This is the load-bearing top of a folding dog grooming table, under a 1 mm rubber mat. With the mat and a 1.5 mm edge trim it makes up a 900 x 600 mm top with 55 mm corners. Measured from the centre of its underside, leg hinge brackets have screws at x = ±346 and 24 mm either side, y = ±131; brace brackets at x = ±136 and 24 mm either side, y = ±64. A leg clip is held at (113.3, 241.6) and (114.4, 199.6), and a rubber stop at (-358.8, 0). These screws are 4.8 mm and enter 13 mm. Twelve 3.5 mm trim screws enter the edges by 23.5 mm, 10.5 mm above the underside: at x = 0 and ±345 on the long sides, y = ±165 on both ends, and y = ±25 on the left end. The restraint arm's clamp grips the middle of that end: its guide, a 25 mm square tube, stands against the trim between the last two screws, and its 40 mm pad presses on the underside at (-410, 0). A 92 kg dog, or 900 N, may stand midway between the hinges. Water and shampoo reach it daily; 20,000 are needed a year.

The board has to be stiff across a 692 mm span, hold screws and stay light. I choose plywood, which holds screws in its face and its edge. Its glue must be a waterproof grade, as the screws cut through the varnish in their pilots.

With 900 N in the middle, the moment is 900 x 692 / 4 = 156 N m. At 18 mm thick and 597 mm wide the stress is only 4.8 MPa, so sag decides: about 3.6 mm, taking a stiffness of 6 GPa. A 12 mm board would sag about 12 mm.

The outline is 897 x 597 mm with 53.5 mm corners, which leaves 1.5 mm all round for the trim. The 27 pilots underneath are 3.4 mm wide and 14 mm deep, 1 mm deeper than the screws go, and leave 4 mm of wood under the mat. The edge pilots are 2.5 mm wide and 25 mm deep.

It is routed and drilled face down from stock sheet, which puts the underside pilots in one setting. The edge pilots are drilled in a jig, and varnish then seals the wood.

CAD program (OpenSCAD, mm):

```openscad
// Board.

$fn = 96;

TOP_L = 900;
TOP_W = 600;
TOP_R = 55;
TOP_Z = 770;
TRIM_H = 21;
TRIM_T = 1.5;
LIP_T = 2;
BOARD_T = 18;
MAT_T = 1;
MAT_Z = TOP_Z - LIP_T;
BOARD_Z = MAT_Z - MAT_T - BOARD_T;
CORE_L = TOP_L - 2 * TRIM_T;
CORE_W = TOP_W - 2 * TRIM_T;
CORE_R = TOP_R - TRIM_T;
SIDE_SCREW_X = 345;
END_SCREW_Y = 165;
BUTT_SCREW_Y = 25;  // a screw holds each end of the trim, clear of the clamp's guide
EDGE_PILOT = 2.5;
EDGE_PILOT_DEPTH = 25;
PILOT = 3.4;
PILOT_DEPTH = 14;
TUBE_D = 25;
FRAME_X = 346;
UPRIGHT_Y = 103;
FOOT_Y = 227;
SPLAY = 1.5;
TALL_EAR = 44;  // left pivots below the board: the left frame folds over the right
STRIP_T = 3;
FLANGE_HOLES = [for (x = [-24, 0, 24]) [x, 14]];
NYLON_T = 1.5;
BRACE_INSET = 210;  // the brace's end pivots, from the hinge
BRACE_DROP = 242;
YOKE_TAIL = 80;
LINK_STEP = 2;
BRACE_SPAN = norm([BRACE_INSET, BRACE_DROP]);
UPPER_L = round(((BRACE_SPAN - BRACE_DROP + BRACE_INSET) / 2 + 0.1) * 10) / 10;  // just long enough to fold flat
HINGE_EAR_Y = UPRIGHT_Y + TUBE_D / 2 + NYLON_T;
LINK_FOOT_Y = UPRIGHT_Y - TUBE_D / 2 - NYLON_T;  // outer faces of link, yoke and brace bracket
LINK_Y = LINK_FOOT_Y - LINK_STEP;
YOKE_Y = LINK_Y - STRIP_T - NYLON_T;
BRACE_EAR_Y = YOKE_Y - STRIP_T - NYLON_T;
LEFT_FOLD = 88.8;
CLIP_HOLES = [-21, 21];
CLIP_AT = 460;  // from the left hinge
CLIP_X = CLIP_AT * sin(LEFT_FOLD) - FRAME_X;
CLIP_Y = FOOT_Y - (BOARD_Z - TALL_EAR - CLIP_AT) * tan(SPLAY);
CLIP_ANGLE = 90 + SPLAY;
BUMPER = [BRACE_INSET - FRAME_X - UPPER_L - YOKE_TAIL + STRIP_T / 2, 0];
SIDES = [-1, 1];
TRIM_Z = TOP_Z - TRIM_H / 2;
EDGE_PILOT_Z = TRIM_Z - BOARD_Z;
eps = 0.01;

// Screws of two hinge brackets with their flanges outward, then two brace brackets with their flanges inward.
function brackets(end) = concat(
    [for (s = SIDES, p = FLANGE_HOLES)
        [end * FRAME_X + p[0], s * (HINGE_EAR_Y + p[1])]],
    [for (s = SIDES, p = FLANGE_HOLES)
        [end * (FRAME_X - BRACE_INSET) + p[0], s * (BRACE_EAR_Y - p[1])]]
);

BRACKET_SCREWS = concat(
    brackets(1),
    brackets(-1),
    [for (x = CLIP_HOLES) [CLIP_X + x * cos(CLIP_ANGLE), CLIP_Y + x * sin(CLIP_ANGLE)]],
    [BUMPER]
);

module edge_pilot() {
    translate([0, 0, -eps])
        cylinder(d = EDGE_PILOT, h = EDGE_PILOT_DEPTH + eps);
}

module side_pilots(s) {
    for (x = [-SIDE_SCREW_X, 0, SIDE_SCREW_X])
        translate([x, s * CORE_W / 2, EDGE_PILOT_Z])
            rotate([s * 90, 0, 0])
                edge_pilot();
}

module end_pilots(s) {
    end_screws = concat(
        [-END_SCREW_Y, END_SCREW_Y],
        s < 0 ? [-BUTT_SCREW_Y, BUTT_SCREW_Y] : []
    );
    for (y = end_screws)
        translate([s * CORE_L / 2, y, EDGE_PILOT_Z])
            rotate([0, -s * 90, 0])
                edge_pilot();
}

module board() {
    difference() {
        linear_extrude(BOARD_T)
            offset(r = CORE_R, $fn = 192)
                square([CORE_L - 2 * CORE_R, CORE_W - 2 * CORE_R], center = true);

        for (p = BRACKET_SCREWS)
            translate([p[0], p[1], -eps])
                cylinder(d = PILOT, h = PILOT_DEPTH + eps);

        for (s = SIDES) {
            side_pilots(s);
            end_pilots(s);
        }
    }
}

board();
```
